A 24 kV line insulator has a load-bearing core that needs an insulating, watertight cover. Measure from the core's middle, both ways alike.

- Core: a glass-fibre rod, 17 mm in diameter, crimped into a steel barrel at each end.
- Barrel mouths at 127 mm: 29 mm across for the first 3 mm, then 28 mm, straight to 185 mm. Eight crimp flats, 27 mm across, start at 132 mm. The upper barrel ends in a clevis with a cross pin, the lower in an eye; pin and eye centres lie at 225 mm, and two of the flats face along the pin.
- Each mouth is belled: 20 mm wide, narrowing to the rod within 5 mm.
- Surface path between bare metal: at least 640 mm. Straight air gap: at least 250 mm.
- Largest width: 110 mm.
- It carries no line load. It hangs with a known end up, in rain, fog and industrial dust, for 30 years.
- Water must never reach the rod.
- 100,000 a year.

Dust and fog point to silicone, which keeps water in beads. I inject it in one shot round the primed core, so there are no joints between sheds and sheath.

The sheath is 24 mm across, 3.5 mm over the rod. Six 99 mm sheds add about 68 mm of path each to the 308 mm between bare metal. With the collars that makes 727 mm, or about 715 mm after shrinkage. Five would leave about 650 mm, too near the limit. The sheds taper from 6.4 mm at the root to a 2.5 mm round rim; the sloped top faces up and sheds rain.

At each end the rubber fills the bell and wraps the bead under a 36 mm band, then runs on as a thin cuff to 154 mm. Water has to creep about 35 mm along bonded faces. The cuff ends in a step of 0.5 mm, or 1 mm over the crimp flats, because a feather edge would tear. The tool parts lengthwise, and its trimmed line brings the width to 99.8 mm.

CAD program (FreeCAD, mm):

```python
"""Housing. Sheath, sheds and collars in one shot; the mould parts on z = 0. The upper end lies at -x."""

import math
import FreeCAD as App
import Part
from FreeCAD import Vector

SPAN = 450  # pin centre to eye centre
BARREL_D = 28
MOUTH = 98
GRIP = 64  # rod in each barrel; its tail stays unsqueezed behind the crimp and keys it
SEAT = MOUTH - GRIP
BORE_D, BORE_POINT = 17.5, 140  # as drilled, before crimping
BELL_D, BELL_L = 20, 5  # the bell mouth leads the rod in, spares its fibres and fills with rubber
BEAD_D, BEAD_L, BEAD_RAMP, BEAD_R = 29, 3, 1, 2  # rounds the mouth and keys the rubber
JAWS, CRIMP_DEPTH, CRIMP_FROM = 8, 0.5, 40  # flats that the crimping jaws leave
CRIMP_TO = MOUTH - BELL_L
ROD_D, ROD_CHAMFER = 17, 1
ROD_L = SPAN - 2 * SEAT
SQUEEZE = 0.2  # on the diameter; the jaws close to a set pressure, proved by pull tests
SHEDS, SHED_PITCH, SHED_D = 6, 36, 99
SHED_RIM, SHED_CROWN, SHED_ROOT_R = 2.5, 0.7, 3  # the rim's thickness and how far it is rounded
SHED_SLOPE = 6  # of the top, which faces the clevis; the underside is flat
TRUNK_D = 24
BAND_D, BAND_FROM, BAND_TO, BAND_LEAD, BAND_R = 36, 123, 140, 3, 2  # seals the barrel's mouth
CUFF_D, CUFF_END_D, CUFF_TO = 30, 29, 154  # ends in a step of 0.5 in place of a feather edge
SEAM_W, SEAM_H, SEAM_ANGLE = 0.6, 0.4, 65  # the trimmed mould line, and its angle from the pin
BORE_SLOPE = math.tan(math.radians(90 - BORE_POINT / 2))
BORE_TIP = SEAT - (ROD_D / 2 - ROD_CHAMFER) * BORE_SLOPE
PIN_X = -SPAN / 2
X_AXIS = Vector(1, 0, 0)
CLEVIS_END = App.Placement(Vector(PIN_X, 0, 0), App.Rotation())
TONGUE_END = App.Placement(Vector(SPAN / 2, 0, 0), App.Rotation(Vector(0, 0, 1), 180))
IN_MOULD = App.Placement(Vector(0, 0, 0), App.Rotation(X_AXIS, -SEAM_ANGLE))  # how the crimped core lies in the housing


def path(corners):
    """Edges on z = 0 through corners given as (x, y, fillet radius)."""
    points = [Vector(x, y, 0) for x, y, _ in corners]
    edges, start = [], points[0]
    for i in range(1, len(points) - 1):
        corner, radius = points[i], corners[i][2]
        end = corner
        if radius:
            back = (points[i - 1] - corner).normalize()
            ahead = (points[i + 1] - corner).normalize()
            half_angle = back.getAngle(ahead) / 2
            reach = radius / math.tan(half_angle)
            end = corner + back * reach
        edges.append(Part.LineSegment(start, end).toShape())
        start = end
        if radius:
            middle = corner + (back + ahead).normalize() * (radius / math.sin(half_angle) - radius)
            start = corner + ahead * reach
            edges.append(Part.Arc(end, middle, start).toShape())
    edges.append(Part.LineSegment(start, points[-1]).toShape())
    return edges


def turned(edges):
    """The solid of revolution about the x axis."""
    return Part.Face(Part.Wire(edges)).revolve(Vector(0, 0, 0), X_AXIS, 360)


def barrel(start):
    """The solid barrel along +x, with the bead at its mouth."""
    return turned(path([
        (start, 0, 0), (MOUTH, 0, 0), (MOUTH, BEAD_D / 2, BEAD_R), (MOUTH - BEAD_L, BEAD_D / 2, 0),
        (MOUTH - BEAD_L - BEAD_RAMP, BARREL_D / 2, 0), (start, BARREL_D / 2, 0), (start, 0, 0)]))


def jaw_marks():
    """What the straight crimping jaws press in."""
    length = CRIMP_TO - CRIMP_FROM
    corner_r = (BARREL_D / 2 - CRIMP_DEPTH) / math.cos(math.pi / JAWS)
    angles = [(2 * i + 1) * math.pi / JAWS for i in range(JAWS)]
    points = [Vector(CRIMP_FROM, corner_r * math.cos(a), corner_r * math.sin(a)) for a in angles]
    flats = Part.Face(Part.makePolygon(points + points[:1])).extrude(Vector(length, 0, 0))
    return Part.makeCylinder(BEAD_D / 2, length, Vector(CRIMP_FROM, 0, 0), X_AXIS).cut(flats)


def bore(crimped):
    """The blind bore with its bell mouth. The rod seats in its cone; the wall closes only under the jaws."""
    drilled = BORE_D / 2
    wall = (ROD_D - SQUEEZE) / 2 if crimped else drilled
    return turned(path([
        (BORE_TIP, 0, 0), (MOUTH, 0, 0), (MOUTH, BELL_D / 2, 0), (CRIMP_TO, wall, 0), (CRIMP_FROM, wall, 0),
        (BORE_TIP + drilled * BORE_SLOPE, drilled, 0), (BORE_TIP, 0, 0)]))


def make_core_rod():
    rod = Part.makeCylinder(ROD_D / 2, ROD_L, Vector(-ROD_L / 2, 0, 0), X_AXIS)
    return rod.makeChamfer(ROD_CHAMFER, [e for e in rod.Edges if isinstance(e.Curve, Part.Circle)])


def crimped_core():
    """The rod in both barrels, as it lies in the mould."""
    sleeve = barrel(CRIMP_FROM).cut(jaw_marks()).cut(bore(crimped=True))
    sleeves = [sleeve.transformed((IN_MOULD * end).toMatrix()) for end in (CLEVIS_END, TONGUE_END)]
    return make_core_rod().multiFuse(sleeves).removeSplitter()


trunk, rim = TRUNK_D / 2, SHED_D / 2 - SHED_CROWN
top = SHED_RIM / 2 + (rim - trunk) * math.tan(math.radians(SHED_SLOPE))
collar = [(CUFF_TO, 0, 0), (CUFF_TO, CUFF_END_D / 2, 0), (BAND_TO, CUFF_D / 2, 0), (BAND_TO, BAND_D / 2, BAND_R),
          (BAND_FROM + BAND_LEAD, BAND_D / 2, BAND_R), (BAND_FROM, trunk, SHED_ROOT_R)]

edges = []
corners = [(-x, y, r) for x, y, r in collar]
for i in range(SHEDS):
    x = (i - (SHEDS - 1) / 2) * SHED_PITCH
    corners += [(x - top, trunk, SHED_ROOT_R), (x - SHED_RIM / 2, rim, 0)]
    edges += path(corners)
    edges.append(Part.Arc(Vector(x - SHED_RIM / 2, rim, 0), Vector(x, SHED_D / 2, 0),
                          Vector(x + SHED_RIM / 2, rim, 0)).toShape())
    corners = [(x + SHED_RIM / 2, rim, 0), (x + SHED_RIM / 2, trunk, SHED_ROOT_R)]
edges += path(corners + collar[::-1] + [(-CUFF_TO, 0, 0)])
half = Part.Face(Part.Wire(edges))
housing = half.revolve(Vector(0, 0, 0), X_AXIS, 360)

# mould line
seam = half.makeOffset2D(SEAM_H)
seam.translate(Vector(0, 0, -SEAM_W / 2))
seam = seam.extrude(Vector(0, 0, SEAM_W))
seam = seam.common(Part.makeBox(2 * BAND_FROM, SHED_D, SEAM_W, Vector(-BAND_FROM, 0, -SEAM_W / 2)))
housing = housing.multiFuse([seam, seam.mirror(Vector(0, 0, 0), Vector(0, 1, 0))]).removeSplitter()

result = housing.cut(crimped_core()).removeSplitter()
Part.show(result)
```
